This is the pressure vessel of a single-acting shear cylinder, 200 a year. Heights run from the closed end's outer face.

- Holds 210 bar, and 180 bar in every full cut, behind a 120 mm piston.
- The piston's boss, 50 mm across and 14 mm high, rests at 40 mm. Oil must get under it there. Guide rings and seal sweep 59 to 202 mm; the free seal is 123 mm across.
- A frame edge bears on the closed end from 52 mm off the axis outward and takes 204 kN in every full cut, and 238 kN at 210 bar.
- The gland has a 114 mm nose from 206 mm, a shoulder at 220, a 127.9 mm pilot, and M135x2 from 232 to the mouth at 252. An M8 screw at 241, square to the ports, locks it. The gland stops the ram at full pressure, so its thread pulls on the barrel with up to 238 kN.
- On the frame side: a G3/4 oil port at 22 mm with a 32.5 mm seal, and a G1/8 breather at 212 into the dry side.
- Bracket plates are welded on. They carry a mounting plate that lies 90.5 mm from the axis.

The bracket calls for a weldable steel, and pulsing pressure for an end without a seam. So the barrel is turned from solid S355 bar, then finished and honed after welding.

An outside of 165 mm leaves a 22.5 mm wall round the bore. At the hone's run-out it is 21.5 mm, with 72 N/mm² of hoop stress at 210 bar. The closed end offers the frame 2,290 mm², or 89 N/mm² at 204 kN and 104 N/mm² at 238 kN.

The 40 mm floor holds the whole oil port. A 16 mm drilling meets a riser 38 mm off the axis, which clears the boss by 5 mm. Above the floor, a 122 mm run-out lets the hone pass the end of the bore, and its corner is rounded to R8 against fatigue.

From 203 mm the bore widens to 124 mm. The 123 mm seal therefore passes the breather's edge untouched, and the taper then leads it in. A 136 mm groove ends the gland's thread. It leaves a 14.5 mm wall, which 238 kN on the gland pulls with 35 N/mm². The thread, with 17 mm engaged, then sees about 67 N/mm² of shear.

The model, in build123d:

```python
"""Barrel."""

from build123d import *

BARREL_D, BARREL_L, BARREL_EDGE, EDGE = 165, 252, 3, 1
BORE, FLOOR, STROKE = 120, 40, 100  # the floor is thick enough to hold the whole oil port
HONE_D, HONE_L, HONE_RAMP, CORNER_R = 122, 18, 3, 8  # run-out for the hone, with a round corner against fatigue
BORE_END, RELIEF_D, LEAD_IN = 203, 124, 5.5  # the seal passes clear of the breather port, then is led in
MOUTH_D = 128
RUNOUT_D = 136
RUNOUT_L = 4
PORT_Y, PORT_X, PORT_SEAT = 22, 79, 45
PORT_DEPTH, RISER_X = 25, 38  # the oil comes up through the floor, clear of its corner and of the ram's boss
VENT_Y, VENT_X, VENT_SEAT = 212, 81.5, 20
G34 = 26.44
G34_DRILL = 24.5
G18 = 9.73
G18_DRILL = 8.8
M135 = 135
M8 = 8
PORT_TAP = 22
VENT_TAP = 11
THIN = 8
BOSS_L = 14
PISTON_L = 52
PISTON_END = BOSS_L + PISTON_L
NOSE_L = 14
PILOT_END = 26
LOCK_Y = 241
GLAND_Y = FLOOR + PISTON_END + STROKE
STEP_Y, THREAD_Y = GLAND_Y + NOSE_L, GLAND_Y + PILOT_END
OIL_D = 16
PASSAGE_L = PORT_X - RISER_X + OIL_D / 2 + EDGE
UP = (Align.CENTER, Align.CENTER, Align.MIN)

bore, hone, relief, mouth, major = BORE / 2, HONE_D / 2, RELIEF_D / 2, MOUTH_D / 2, M135 / 2
runout = THREAD_Y - RUNOUT_L
with BuildPart() as barrel:
    Cylinder(BARREL_D / 2, BARREL_L, align=UP)
    chamfer(barrel.edges().sort_by(Axis.Z)[0], BARREL_EDGE)
    chamfer(barrel.edges().sort_by(Axis.Z)[-1], EDGE)
    with BuildSketch(Plane.XZ) as inside:
        Polygon((0, FLOOR), (hone, FLOOR), (hone, FLOOR + HONE_L - HONE_RAMP), (bore, FLOOR + HONE_L), (bore, BORE_END),
                (relief, BORE_END + LEAD_IN), (relief, STEP_Y), (mouth, STEP_Y), (mouth, runout - EDGE), (mouth + EDGE, runout),
                (RUNOUT_D / 2, runout), (RUNOUT_D / 2, THREAD_Y), (major, THREAD_Y), (major, BARREL_L - EDGE),
                (major + EDGE, BARREL_L), (0, BARREL_L), align=None)
        fillet(inside.vertices().group_by(Axis.Y)[0].sort_by(Axis.X)[-1], CORNER_R)
    revolve(mode=Mode.SUBTRACT)
    with Locations(Pos(0, BARREL_D / 2, LOCK_Y) * Rot(-90, 0, 0)):
        Hole(M8 / 2, PORT_DEPTH)
    for x, y, seat, size, drill, tapped in ((PORT_X, PORT_Y, PORT_SEAT, G34, G34_DRILL, PORT_TAP),
                                             (VENT_X, VENT_Y, VENT_SEAT, G18, G18_DRILL, VENT_TAP)):
        with Locations(Pos(x, 0, y) * Rot(0, 90, 0)):
            Cylinder(seat / 2, THIN, align=UP, mode=Mode.SUBTRACT)
            CounterBoreHole(drill / 2, size / 2, tapped, PORT_DEPTH)
    with Locations(Pos(PORT_X, 0, PORT_Y) * Rot(0, 90, 0)):
        Hole(OIL_D / 2, PASSAGE_L)
    with Locations(Pos(PORT_X - PASSAGE_L, 0, PORT_Y) * Rot(0, -90, 0)):  # the drill's point
        Cone(OIL_D / 2, 0, 0.3 * OIL_D, align=UP, mode=Mode.SUBTRACT)
    with Locations((RISER_X, 0, FLOOR)):
        Hole(OIL_D / 2, FLOOR - PORT_Y)

result = barrel.part
```
